Gas for a small burner is shut off and metered by this screw, turned by a knob: it must shut with 0.3 N m, survive 1 N m, open fully within three turns and never come out by hand. Along its axis, from the burner's centre line, the body has a 3 mm seat with its mouth at 2 mm, a 6.5 mm bore from 3 to 8.4 mm for a 4 x 1.5 O-ring, a lead that widens it to 7.5 mm at 9.9 mm and on to the thread, an M8 x 0.5 thread from 14 to 23 mm with 7.5 mm crests, and a 2.5 mm cross pin at 12.5 mm whose centre passes 3.5 mm beside the axis. The knob has a 4.9 mm bore that ends at 42 mm when shut, and the flow to be metered, at up to 5.3 bar, ends in a 0.16 mm jet; 50,000 are made a year.

So small a jet, 0.0201 mm², needs a fine opening. A 6° needle gives 0.49 mm² per mm of lift, so it matches the jet after 0.041 mm, or 29° of turn, once it has left its seat. Its root is 3.04 mm, wider than the seat, and beds its own mouth when first screwed home.

Behind it a 90° cone takes the closing torque and seals as well.

A 4 mm groove squeezes the O-ring by 17%. A 4.2 mm waist passes the pin with 0.15 mm to spare. The 7.2 mm collar in front of it meets the pin after 1 mm, which is two turns, with the O-ring still in its bore. The pin loads it off-centre, so 1 N m must be tested at that end.

Brass C360 is turned with needle, cone, groove and thread in one chucking, so that they run true. The neck's end, plain here, is then knurled for the knob.

The model, in CadQuery:

```python
"""Spindle."""

from math import radians, tan
import cadquery as cq

TAP_LEAD = 3  # pitches at the end of a blind tapped hole that no screw enters
SEAT_X = 2
GLAND_LEAD_X = (8.4, 9.9)
VALVE_D, VALVE_PITCH, VALVE_TURNS, VALVE_TAP_X = 8, 0.5, 2, 14  # M8 x 0.5
PIN_D = 2.5
PIN_X = 12.5
SPINDLE_SEAL = (4, 1.5)
SEAL_GROOVE_W = 2
NEEDLE_ANGLE, NEEDLE_L, NEEDLE_LEAD = 3, 0.7, 0.3  # the taper closes on the seat's mouth and meters the gas
NEEDLE_D = 3.04  # its root is wider than the seat: screwed home with grease, each needle beds its own mouth
CONE_D, CONE_FOLLOW = 5, 0.5  # the 90 degree cone behind the needle ends its way in, seals as well, takes the hand's torque, and can follow its seat so far
LAND_X, LAND_D, SPINDLE_SEAL_X = 4.6, 6.4, 6.4
STOP_D, WAIST_D = 7.2, 4.2  # the stop pin stands in the waist, and meets the flat back of a collar that stays out of the gland
NEEDLE_TIP_X, WAIST_X = SEAT_X - NEEDLE_L - NEEDLE_LEAD, PIN_X - PIN_D / 2 - VALVE_TURNS * VALVE_PITCH
THREAD_X = (VALVE_TAP_X + TAP_LEAD * VALVE_PITCH + CONE_FOLLOW, 24.6)
COLLAR_D, COLLAR_END, NECK_D = 7.2, 26.2, 5
SPINDLE_END = 42


def slope(angle):
    return tan(radians(angle))


def turned(*points):
    """A solid turned about Z, from the (radius, height) points of its half section."""
    return cq.Workplane("XZ").polyline(points).close().revolve(360, (0, 0, 0), (0, 1, 0))


def groove(d, z, width, outer):
    """A ring groove between two diameters, from z upward."""
    return turned((d / 2, z), (outer / 2, z), (outer / 2, z + width), (d / 2, z + width))


NEEDLE_R = NEEDLE_D / 2 - NEEDLE_L * slope(NEEDLE_ANGLE)
SPINDLE_NOSE = [(NEEDLE_R - NEEDLE_LEAD, NEEDLE_TIP_X), (NEEDLE_R, SEAT_X - NEEDLE_L), (NEEDLE_D / 2, SEAT_X), (CONE_D / 2, SEAT_X + (CONE_D - NEEDLE_D) / 2), (CONE_D / 2, LAND_X),
                (LAND_D / 2 - 0.2, LAND_X), (LAND_D / 2, LAND_X + 0.3), (LAND_D / 2, GLAND_LEAD_X[0] + CONE_FOLLOW), (STOP_D / 2, GLAND_LEAD_X[1] + 0.1),
                (STOP_D / 2, THREAD_X[0]), (VALVE_D / 2, THREAD_X[0] + 0.4), (VALVE_D / 2, THREAD_X[1])]
SPINDLE_NECK = [(COLLAR_D / 2, THREAD_X[1] + 0.4), (COLLAR_D / 2, COLLAR_END - 0.2), (COLLAR_D / 2 - 0.2, COLLAR_END),
                (NECK_D / 2, COLLAR_END), (NECK_D / 2, SPINDLE_END - 0.7), (NECK_D / 2 - 0.4, SPINDLE_END)]

spindle = (
    turned((0, NEEDLE_TIP_X), *SPINDLE_NOSE, *SPINDLE_NECK, (0, SPINDLE_END))
    .cut(groove(SPINDLE_SEAL[0], SPINDLE_SEAL_X - SEAL_GROOVE_W / 2, SEAL_GROOVE_W, VALVE_D))
    .cut(groove(WAIST_D, WAIST_X, THREAD_X[0] - WAIST_X, VALVE_D))
)

result = spindle
```
